- Middle shaft of a two-stage reducer, 436 rpm, 12 N m rated and 27 N m peak, reversing.
- All stations run from the outer face of the front bearing.
- Bearings of 12 mm bore, 10 wide: 0 to 10 and 54.5 to 64.5. Their inner rings are 18.4 mm across.
- It drives a 68-tooth wheel at 13 to 35: module 1.5, left-hand 15.28°, shift −0.5, centre distance 62.2 mm, ratio 68:12.
- It is driven by a wheel with a 16 mm bore at 36.5 to 52.5, right-handed, keyed 5 × 5 × 12. A 2 mm spacer follows.
- Grease all round; teeth can't be ground.
- Needed: 3,000 a year.

Twelve teeth of module 1.5 have a root diameter of only 16.4 mm. A separate pinion with a 12 mm bore and a 1.8 mm keyway would keep 0.4 mm of metal over the key, so the teeth are cut on the shaft itself.

Everything beside them stays below the root: a 16 mm collar in front and the 16.03 mm wheel seat behind. The hob can run out both ways, and the ends of the teeth become the wheel's stop. The teeth are 24.5 mm long and overlap the mating wheel at each end. A shift of +0.5 keeps twelve teeth from being undercut, and the right-hand helix sets this thrust against that of the driving wheel.

The shaft is turned in 16MnCr5, hobbed, keyed and case hardened, and its seats are then ground to 12.01 and 16.03 mm. With the key seat cut out, 13 mm remains: 63 MPa of shear at peak.

The model, in build123d:

```python
"""Pinion shaft, with z along it toward the driving wheel; z = 0 is the joint face of the rear case, 30.5 behind the outer face of the front bearing."""

from math import acos, atan, cos, degrees, hypot, pi, radians, sin, tan
from build123d import *

BEARING_FIT = 0.01  # k6 journals
PRESS_FIT = 0.03  # the driving wheel on its seat
LEAD_IN = 0.5
BEARINGS = {"6201": (12, 32, 10), "6202": (15, 35, 11), "6203": (17, 40, 12), "6205": (25, 52, 15)}
OUTPUT_FRONT = BEARINGS["6205"]
MID_BEARING = BEARINGS["6201"]
OUTPUT_SEAL = (25, 47, 7)
SHIM, SPACER = 0.5, 2
MID_Y = 62.2
MODULE_2 = 1.5
PINION_2 = 12
WHEEL_2 = 68
SHIFT_2 = 0.5
HELIX_2 = degrees(acos(MODULE_2 * (PINION_2 + WHEEL_2) / 2 / MID_Y))
PRESSURE_ANGLE, BACKLASH, TOOTH_CHAMFER = 20, 0.06, 0.8
TIP_CUT = 0.15  # the pinion's tips are shortened, so that their lands keep a tough core under the case
MID_PINION = (MODULE_2, PINION_2, HELIX_2, SHIFT_2, TIP_CUT)
FIRST_SEAT_D = 16
FIRST_HUB = 16
FIRST_KEY = (5, 5, 12, 3, 2.3)
REAR_DEPTH = 30
GASKET = 0.5
CASE_WALL = 5
BOSS_TOP = 44
SEAL_SHOULDER = 2
SEAT_PROUD = 1
FACE_AT = -GASKET - BOSS_TOP
OUTPUT_SEAL_AT = FACE_AT + LEAD_IN
OUTPUT_FRONT_AT = OUTPUT_SEAL_AT + OUTPUT_SEAL[2] + SEAL_SHOULDER + SHIM
OUTPUT_WHEEL_AT = OUTPUT_FRONT_AT + OUTPUT_FRONT[2] + SPACER
REAR_BEARINGS_AT = REAR_DEPTH - CASE_WALL - SEAT_PROUD
FIRST_WHEEL_AT = REAR_BEARINGS_AT - SPACER - FIRST_HUB
MID_PINION_AT = OUTPUT_WHEEL_AT - 1
MID_FRONT_AT = MID_PINION_AT - SPACER - MID_BEARING[2]


def polar(r, angle):
    return (r * cos(radians(angle)), r * sin(radians(angle)))


def half_section(points, rounds=(), radius=0):
    """Half a section through (radius, z) points, to revolve about z; the corners numbered in rounds get the radius."""
    with BuildSketch(Plane.XZ) as half:
        Polygon(*points, align=None)
        if rounds:
            fillet([half.vertices().sort_by_distance((*points[k], 0))[0] for k in rounds], radius)
    return half.sketch


def pitch_r(gear):
    module, teeth, helix, *_ = gear
    return module * teeth / 2 / cos(radians(helix))


def tip_r(gear):
    return pitch_r(gear) + gear[0] * (1 + gear[3]) - gear[4]


def root_r(gear):
    return pitch_r(gear) - gear[0] * (1.25 - gear[3])


def twist(gear, length):
    return degrees(length * tan(radians(gear[2])) / pitch_r(gear))


def half_tooth(gear, r, pressure_angle=PRESSURE_ANGLE, play=BACKLASH):
    """Half the angle that an involute tooth takes up at radius r, in degrees."""
    module, teeth, helix, shift, _ = gear
    angle = atan(tan(radians(pressure_angle)) / cos(radians(helix)))
    there = acos(min(pitch_r(gear) * cos(angle) / r, 1))
    return degrees(pi / 2 / teeth + (shift * module * tan(angle) - play / 2) / pitch_r(gear) + tan(angle) - angle - tan(there) + there)


def tooth_end(gear, z, way):
    """The chamfer that leads the teeth into mesh, from their end face at z toward way."""
    return [(tip_r(gear) - TOOTH_CHAMFER, z), (tip_r(gear), z + way * TOOTH_CHAMFER)]


def teeth(gear, z, face, chamfer_at):
    """A helical gear from z up, with a tooth on +x at its lower face; its teeth are chamfered at the end by which they slide in, 0 or 1."""
    module, count, helix, *_ = gear
    base = pitch_r(gear) * cos(atan(tan(radians(PRESSURE_ANGLE)) / cos(radians(helix))))
    foot, tip, step = max(base, root_r(gear) + 0.35 * module), tip_r(gear), 360 / count
    radii = [foot + (tip - foot) * k / 4 for k in range(5)]
    with BuildSketch(Plane.XY.offset(z)) as outline:
        with BuildLine():
            for k in range(count):
                rising = [polar(r, k * step - half_tooth(gear, r)) for r in radii]
                falling = [polar(r, k * step + half_tooth(gear, r)) for r in reversed(radii)]
                Spline(*rising)
                ThreePointArc(rising[-1], polar(tip, k * step), falling[0])
                Spline(*falling)
                ThreePointArc(falling[-1], polar(root_r(gear), (k + 0.5) * step), polar(foot, (k + 1) * step - half_tooth(gear, foot)))
        make_face()
    inner, outer = map(Vector, tooth_end(gear, z + chamfer_at * face, 1 - 2 * chamfer_at))
    inner, outer = 2 * inner - outer, 2 * outer - inner
    with BuildPart() as rim:
        add(Solid.extrude_linear_with_rotation(outline.sketch.face(), (0, 0, z), (0, 0, face), twist(gear, face)))
        revolve(half_section([(inner.X, inner.Y), (outer.X, outer.Y), (outer.X, inner.Y)]), Axis.Z, mode=Mode.SUBTRACT)
    return rim.part


def key_seat(key, shaft_d, middle):
    """What the end mill takes from a shaft for a key on +x."""
    width, height, length, depth, _ = key
    with BuildPart() as tool:
        with BuildSketch(Plane.YZ.offset(shaft_d / 2 - depth)):
            with Locations((0, middle)):
                SlotOverall(length, width, rotation=90)
        extrude(amount=height)
    return tool.part


def shaft_points(steps, start):
    """The outline of a shaft from its steps: (diameter, station where it ends, chamfer at its start, chamfer at its end)."""
    points = []
    for d, end, first, last in steps:
        points += [(d / 2 - first, start), (d / 2, start + first)] if first else [(d / 2, start)]
        points += [(d / 2, end - last), (d / 2 - last, end)] if last else [(d / 2, end)]
        start = end
    return [p for k, p in enumerate(points) if k == 0 or hypot(p[0] - points[k - 1][0], p[1] - points[k - 1][1]) > 1e-6]


def shaft_section(steps, start):
    return half_section([(0, start), *shaft_points(steps, start), (0, steps[-1][1])])


MID_START = MID_FRONT_AT + LEAD_IN
MID_STEPS = [
    (MID_BEARING[0] + BEARING_FIT, MID_FRONT_AT + MID_BEARING[2], LEAD_IN, 0),
    (FIRST_SEAT_D, MID_PINION_AT, 0, 0),
    (FIRST_SEAT_D + PRESS_FIT, REAR_BEARINGS_AT - SPACER - 0.2, 0, LEAD_IN),
    (MID_BEARING[0] + BEARING_FIT, REAR_BEARINGS_AT + MID_BEARING[2] - LEAD_IN, 0, LEAD_IN),
]
FIRST_KEY_AT = FIRST_WHEEL_AT + FIRST_HUB / 2

with BuildPart() as shaft:
    revolve(shaft_section(MID_STEPS, MID_START), Axis.Z)
    add(key_seat(FIRST_KEY, FIRST_SEAT_D, FIRST_KEY_AT), mode=Mode.SUBTRACT)
    add(teeth(MID_PINION, MID_PINION_AT, FIRST_WHEEL_AT - MID_PINION_AT, 0))

result = shaft.part
```
